A rocking contact in a mains switch needs a support that also feeds it 15 A. Datum: centre of the support's underside; sizes in mm.

- Seat: a moulded pocket 10.8 x 8.5, long side along x. One rivet with a 2.4 shank clamps the support at the centre.
- The contact has two flat ears, each 7.8 long in x, 1.9 wide and 0.8 thick, centred at y ±3.95. Their undersides rest at z 1.75. Between them its body is 4.6 wide.
- It rocks 16.6° over either end of its ears, lifting the other end by 2.2. A plunger drags it along x, and it must stay in place.
- Fixed contacts of opposite potential have heads of 4.0 diameter at x ±8.8, undersides at z 1.3. Keep 2 mm of air from them.
- Side walls of the housing stand at y ±5.1.
- Quantity: 200,000 a year.

A U of 0.6 mm C260 brass does both jobs: its floor is riveted down and its two walls carry the ears. It is made in a progressive die, bent to a 0.5 mm inside radius and silver plated for the sliding joint.

Each wall has a cradle 8.0 mm wide with its floor at 1.75 mm, so the 7.8 mm ears have 0.1 mm of play at each end. The horns beside the cradle rise to 5.0 mm, or 3.25 mm above its floor. A lifted ear reaches 2.2 + 0.8 = 3.0 mm, so it is still held against the drag.

A straight floor would end 1.55 mm in plan from the fixed contacts' heads. It is therefore cut back to x ±4.0 over a width of 4.4 mm. The nearest corner then stands about 2.3 mm away.

The part in FreeCAD (millimetres):

```python
"""Yoke."""

import FreeCAD as App
import Part
from FreeCAD import Vector

YOKE_T, YOKE_BEND, YOKE_L, YOKE_W, YOKE_H = 0.6, 0.5, 10.5, 8.2, 5.0
YOKE_WAIST_L, YOKE_WAIST_W = 8.0, 4.4  # the yoke's floor stands back from the fixed contacts
CRADLE_H, CRADLE_W, CRADLE_R = 1.75, 8.0, 0.15  # the ears rock in these cradles
RIVET_HOLE = 2.5

X, Y, Z = Vector(1, 0, 0), Vector(0, 1, 0), Vector(0, 0, 1)


def edges_along(shape, axis, z):
    """Edges parallel to axis whose middle is at height z."""
    return [
        e
        for e in shape.Edges
        if abs(e.CenterOfMass.z - z) < 1e-5
        and abs(e.tangentAt(e.FirstParameter).dot(axis)) > 1 - 1e-6
    ]


inside_w = YOKE_W - 2 * YOKE_T
inside = Part.makeBox(YOKE_L, inside_w, YOKE_H, Vector(-YOKE_L / 2, -inside_w / 2, YOKE_T))
inside = inside.makeFillet(YOKE_BEND, edges_along(inside, X, YOKE_T))

cradles = Part.makeBox(CRADLE_W, 2 * YOKE_W, YOKE_H, Vector(-CRADLE_W / 2, -YOKE_W, CRADLE_H))
cradles = cradles.makeFillet(CRADLE_R, edges_along(cradles, Y, CRADLE_H))

waist = Part.makeBox(
    YOKE_L, YOKE_WAIST_W, YOKE_T, Vector(YOKE_WAIST_L / 2, -YOKE_WAIST_W / 2, 0)
)
waist = waist.makeFillet(YOKE_T, edges_along(waist, Z, YOKE_T / 2))

yoke = Part.makeBox(YOKE_L, YOKE_W, YOKE_H, Vector(-YOKE_L / 2, -YOKE_W / 2, 0))
yoke = yoke.makeFillet(YOKE_BEND + YOKE_T, edges_along(yoke, X, 0))
yoke = yoke.cut(inside).cut(cradles)
yoke = yoke.makeFillet(YOKE_T / 2, edges_along(yoke, Y, YOKE_H))
yoke = yoke.cut(waist).cut(waist.mirror(Vector(0, 0, 0), X))
yoke = yoke.cut(Part.makeCylinder(RIVET_HOLE / 2, YOKE_H))

result = yoke
Part.show(result)
```
